- Closes the top and rear of a shroud on a robot's screwdriving head. Datum: the robot's flange, y to the rear, z up.
- It is fixed for good between two cheeks, 83 mm apart inside. Their edge runs up at y −67 to z 247, forward to −153, up to 309, forward to −215, then slopes down to about (−248, 290). Over the slope the shroud narrows to 56 mm outside. Below z 0 the head's adapter runs out to the rear between the cheeks, so the rear wall must end above it.
- The finished shroud is lowered over two drives, both 42 mm across at the top: a fixed one at y −93 and one at y −182 that travels 40 mm through the lid.
- A 6 mm hose leaves at (−30, −80) in a grommet for a 9 mm hole.
- A cable bracket goes on the rear wall: M4 at x −25, z 195 and 230, with no access inside.
- Light; 200 a year.

Five faces follow one another along the cheeks' edge, so a single strip can make them all: 1.5 mm 5052-H32, laser cut and folded four times. This alloy bends and welds well, and the head's weight counts against the arm's payload. One strip also leaves no seams across the top.

The strip is 83 mm wide, to lie between the cheeks. On the slope its sides are trimmed to follow the narrowing front. The trim runs from 26.8 mm off the middle at the lower edge to 41.1 mm at the fold, and ends 1 mm past it. That leaves about 0.2 mm to each cheek, which the weld fills. A trim that ended 1 mm short of the fold would leave the strip 0.5 mm too wide on each side there, and it would foul the cheeks.

Two holes let the drives through. The moving one gets 46 mm, 2 mm all round, so it never rubs. The fixed one needs only 42.6 mm to pass as the shroud comes down. That hole's edge lies 1.7 mm from the start of the rear bend, where this sheet wants at least 3 mm, so folding would pull it out of shape, and it has only 0.3 mm to spare all round. So the laser cuts it to 38 mm, which keeps 4 mm from the bend, and it is milled out to 42.6 mm after folding. That costs one more setup for each cover.

In the rear wall, two 5.4 mm holes take M4 clinch nuts, since nobody can hold a nut inside. The hose hole is 9 mm.

The part in CadQuery (millimetres):

```python
"""Shroud cover. The sloping brow, the two lids and the rear wall, welded between the shroud's cheeks."""

import math
import cadquery as cq

CLINCH = {3: (4.2, 6.3, 1.5), 4: (5.4, 7.9, 2), 5: (6.4, 8.7, 2)}  # self-clinching nuts: hole, body, height
SHEET = 1.5
HOSE_HOLE = 9
HEAD_STAY_SCREWS = [(-25, 195), (-25, 230)]
HOOD_W, HOOD_FRONT_W = 86, 56
HOOD_REAR, HOOD_STEP, HOOD_CORNER, HOOD_FRONT = -67, -153, -215, -248
HOOD_LEDGE = 247
HOOD_TOP = 309
HOOD_BROW = 289
HEAD_W = HOOD_W - 2 * SHEET
SPINDLE_Y = -182
FEED_Y = -93
DRIVE_D = 42
HOSE_IN = (-30, -80)


def level(z):
    return cq.Workplane("XY", origin=(0, 0, z))


def front(y):
    """Looks toward -y; its x and y are the piece's x and z."""
    return cq.Workplane("XZ", origin=(0, y, 0))


def along(points):
    """Picks the edges that run along x through these (y, z) points."""
    return lambda e: any(math.hypot(e.Center().y - y, e.Center().z - z) < 0.01 for y, z in points)


SPINDLE, FEED = [(0, SPINDLE_Y)], [(0, FEED_Y)]

brow, ridge = cq.Vector(0, HOOD_FRONT + SHEET, HOOD_BROW + 1), cq.Vector(0, HOOD_CORNER, HOOD_TOP)
slope = cq.Plane(origin=brow, xDir=(1, 0, 0), normal=cq.Vector(1, 0, 0).cross(ridge - brow))
run = (ridge - brow).Length
tilt = math.atan2(ridge.z - brow.z, ridge.y - brow.y)

# the two faces of the sheet, from the foot of the rear wall to the brow
near = [
    (HOOD_REAR, 1),
    (HOOD_REAR, HOOD_LEDGE),
    (HOOD_STEP, HOOD_LEDGE),
    (HOOD_STEP, HOOD_TOP),
    (ridge.y, ridge.z),
    (brow.y, brow.z),
]
far = [
    (HOOD_REAR - SHEET, 1),
    (HOOD_REAR - SHEET, HOOD_LEDGE - SHEET),
    (HOOD_STEP - SHEET, HOOD_LEDGE - SHEET),
    (HOOD_STEP - SHEET, HOOD_TOP - SHEET),
    (ridge.y + SHEET * math.tan(tilt / 2), ridge.z - SHEET),
    (brow.y + SHEET * math.sin(tilt), brow.z - SHEET * math.cos(tilt)),
]

# bent to an inner radius of SHEET
cover = (
    cq.Workplane("YZ")
    .polyline(near + far[::-1])
    .close()
    .extrude(HEAD_W / 2, both=True)
    .edges("|X")
    .filter(along([near[1], far[2], near[3], near[4]]))
    .fillet(2 * SHEET)
    .edges("|X")
    .filter(along([far[1], near[2], far[3], far[4]]))
    .fillet(SHEET)
)

for side in (-1, 1):
    cover = cover.cut(
        cq.Workplane(slope)
        .polyline([(side * (HOOD_FRONT_W / 2 - 1.2), 0), (side * HEAD_W / 2, 0), (side * HEAD_W / 2, run + 1)])
        .close()
        .extrude(2 * SHEET, both=True)
    )  # past the fold, to clear the cheeks there too

cover = (
    cover
    .cut(level(HOOD_TOP).pushPoints(SPINDLE).circle((DRIVE_D + 4) / 2).extrude(-SHEET))
    .cut(level(HOOD_LEDGE).pushPoints(FEED).circle((DRIVE_D + 0.6) / 2).extrude(-SHEET))  # laser cut to 38, and milled to size after folding, as the bend is near
    .cut(level(HOOD_LEDGE).pushPoints([HOSE_IN]).circle(HOSE_HOLE / 2).extrude(-SHEET))
    .cut(front(HOOD_REAR - SHEET).pushPoints(HEAD_STAY_SCREWS).circle(CLINCH[4][0] / 2).extrude(-SHEET))
)

result = cover
```
